Every encoder we ship, 50,000 a year, has to show its type, supply voltage and wire colours for as long as it runs, in dust and at up to 60 °C. The place for this is a recess in the side of a black coated aluminium cover: 36 round the curve, 19 along the axis and 0.2 deep, on a radius of about 24.7 with 1° of draft. Hands and tools will brush past it.

Print that must outlast dust and handling goes on self-adhesive polyester, which stands 60 °C and bends easily round the 24.7 radius. It is cut on a steel-rule die.

The label is 35 × 18, which leaves 0.5 all round in the recess, so it can be laid by hand without riding up an edge. At 0.1 thick it lies 0.1 below the cover's surface, where passing tools don't catch it. The corners are rounded to 1.5, because a square corner is where a label starts to peel.

CAD program (CadQuery, mm):

```python
"""Rating label."""

import math
import cadquery as cq

BODY_D = 50
FLANGE_T = 3
DRAFT = 2
OUTER_DRAFT = 1
LABEL_T, RECESS = 0.1, 0.2
RATING_W = 35
RATING_L = 18
RATING_Z = 18.5
RATING_CORNER = 1.5


def lean(length, degrees=DRAFT):
    return length * math.tan(math.radians(degrees))


def cover_r(z):
    return BODY_D / 2 - lean(z - FLANGE_T, OUTER_DRAFT)


def on_side(body, z):
    """Lays a cylinder of the cover's radius at height z against its drafted side, at +x."""
    r = cover_r(z)
    return body.translate((0, 0, z)).rotate((r, 0, z), (r, 1, z), -OUTER_DRAFT)


middle = cover_r(RATING_Z) - RECESS + LABEL_T / 2
wrap = math.degrees(RATING_W / middle)
bent = (
    cq.Workplane("XZ")
    .moveTo(middle, 0)
    .rect(LABEL_T, RATING_L)
    .revolve(wrap, (0, 0, 0), (0, 1, 0))
    .edges(cq.selectors.LengthNthSelector(0))
    .fillet(RATING_CORNER)
    .rotate((0, 0, 0), (0, 0, 1), -wrap / 2)
)
label = on_side(bent, RATING_Z)

result = label
```
